- Joins two legs of a motion platform to the underside of its round table.
- Datum: the table's underside, at the middle of the block's place. A keyway 12 mm wide and 2.5 deep runs along the radius there, to a round end 22.1 mm outward of the datum, with two 6.6 mm holes 15 mm either side of the datum; M6 screws come from above.
- Each leg ends in a ball stud with an M8 thread 12 mm long and a shoulder 13 mm across, 21 mm from the ball's centre.
- The ball centres lie 39 mm below the datum and 29 mm to each side, square to the keyway. The studs lean 20° from upright, toward each other at the top.
- Each leg pushes 188 N or pulls 158 N. A runaway leg can bend its stud with 38 N m, once.
- Moving mass, dry room. Six a year.

Two sloped threads have to end up square to their seats at fixed points, so this is a solid milled block; at six a year, 6061-T6 bar and an angle plate do it.

The studs' shoulders fall 19.3 mm below the table. I mill a flat seat there at 20° for each, and tap M8 square to it, 14 mm deep for the 12 mm stud. The drill's point still leaves about 2.5 mm of metal under the top face.

The web that holds the studs is 20 mm wide, 72 long and 24 high. A 9 mm flange spreads to both sides of it, so that the table's screws have room beside the web. They get 11 mm of thread with the tongue. The tongue is 44 × 11.9 mm and 2 high: it sets the block square in the keyway without touching its floor. Tumbling takes off the burrs.

The part in FreeCAD (millimetres):

```python
"""Connecting block."""

from math import radians, tan

import FreeCAD as App
import Part
from FreeCAD import Vector

LEAD_IN = 0.5  # chamfer round the top of the tongue
PILOT_PLAY = 0.1  # comes off the tongue's width
TAP_DRILL = {3: 2.5, 6: 5, 8: 6.8, 16: 14}
DRILL_POINT = 140
ROW_PITCH = 30
KEYWAY_W = 12  # in the table's underside
BALL_SPREAD = 29  # each ball from the middle of its block
BALL_DROP = 39  # ball centres under the table
STUD_SPLAY = 20
BLOCK_L = 72
BLOCK_W = 20
BLOCK_H = 24
FLANGE_L = 48
FLANGE_W = 32
FLANGE_T = 9
BLOCK_CORNER_R = 3
TONGUE_L = 44
TONGUE_H = 2
STUD_TAP_DEPTH = 14
STUD_DRILL_DEPTH = 16.5
STUD_L = 21  # centre to shoulder
DOWN = Vector(0, 0, -1)
FLIP = App.Placement(Vector(0, 0, 0), App.Rotation(Vector(1, 0, 0), 180))
SIDES = (-1, 1)


def stud_place(side):
    """A ball stud under its block: origin at the ball, z up the stud."""
    return App.Placement(
        Vector(0, side * BALL_SPREAD, -BALL_DROP),
        App.Rotation(Vector(1, 0, 0), side * STUD_SPLAY),
    )


def tapped_hole(d, thread, drilled):
    """A blind tapped hole, down from z = 0, with the drill's point."""
    core = TAP_DRILL[d] / 2
    point = core / tan(radians(DRILL_POINT / 2))
    return Part.makeCylinder(d / 2, thread, Vector(0, 0, 0), DOWN).multiFuse([
        Part.makeCylinder(core, drilled, Vector(0, 0, 0), DOWN),
        Part.makeCone(core, 0, point, Vector(0, 0, -drilled), DOWN),
    ]).removeSplitter()


def block_blank():
    x, y = FLANGE_L / 2, FLANGE_W / 2
    u, v = BLOCK_W / 2, BLOCK_L / 2
    corners = [(x, -y), (x, y), (u, v), (-u, v), (-x, y), (-x, -y), (-u, -v), (u, -v)]
    points = [Vector(px, py, -BLOCK_H) for px, py in corners]
    blank = Part.Face(Part.makePolygon(points + points[:1])).extrude(Vector(0, 0, BLOCK_H))
    upright = [e for e in blank.Edges if e.BoundBox.ZLength > BLOCK_H / 2]
    return blank.makeFillet(BLOCK_CORNER_R, upright)


def tongue_key():
    r = (KEYWAY_W - PILOT_PLAY) / 2
    x = TONGUE_L / 2 - r
    outline = Part.Wire([
        Part.LineSegment(Vector(-x, -r, 0), Vector(x, -r, 0)).toShape(),
        Part.Arc(Vector(x, -r, 0), Vector(x + r, 0, 0), Vector(x, r, 0)).toShape(),
        Part.LineSegment(Vector(x, r, 0), Vector(-x, r, 0)).toShape(),
        Part.Arc(Vector(-x, r, 0), Vector(-x - r, 0, 0), Vector(-x, -r, 0)).toShape(),
    ])
    key = Part.Face(outline).extrude(Vector(0, 0, TONGUE_H))
    top = [e for e in key.Edges if e.BoundBox.ZMin > TONGUE_H - 0.01]
    return key.makeChamfer(LEAD_IN, top)


seats = [stud_place(side) * App.Placement(Vector(0, 0, STUD_L), App.Rotation()) * FLIP for side in SIDES]

block = block_blank()
for side in SIDES:
    # leaves the flange on both sides
    middle = side * (BLOCK_W + FLANGE_L) / 2
    corner = Vector(middle - FLANGE_L / 2, -BLOCK_L / 2, -FLANGE_T - BLOCK_H)
    block = block.cut(Part.makeBox(FLANGE_L, BLOCK_L, BLOCK_H, corner))

# sloped seats of the studs
seat_cut = Part.makeBox(FLANGE_L, FLANGE_L, BLOCK_H, Vector(-FLANGE_L / 2, -FLANGE_L / 2, 0))
for seat in seats:
    block = block.cut(seat_cut.transformed(seat.toMatrix()))

hole = tapped_hole(8, STUD_TAP_DEPTH, STUD_DRILL_DEPTH)
for seat in seats:
    block = block.cut(hole.transformed(seat.toMatrix()))

block = block.fuse(tongue_key()).removeSplitter()
for x in (-ROW_PITCH / 2, ROW_PITCH / 2):
    # M6
    block = block.cut(Part.makeCylinder(6 / 2, BLOCK_H + 2 * TONGUE_H, Vector(x, 0, -BLOCK_H)))

result = block.removeSplitter()
Part.show(result)
```
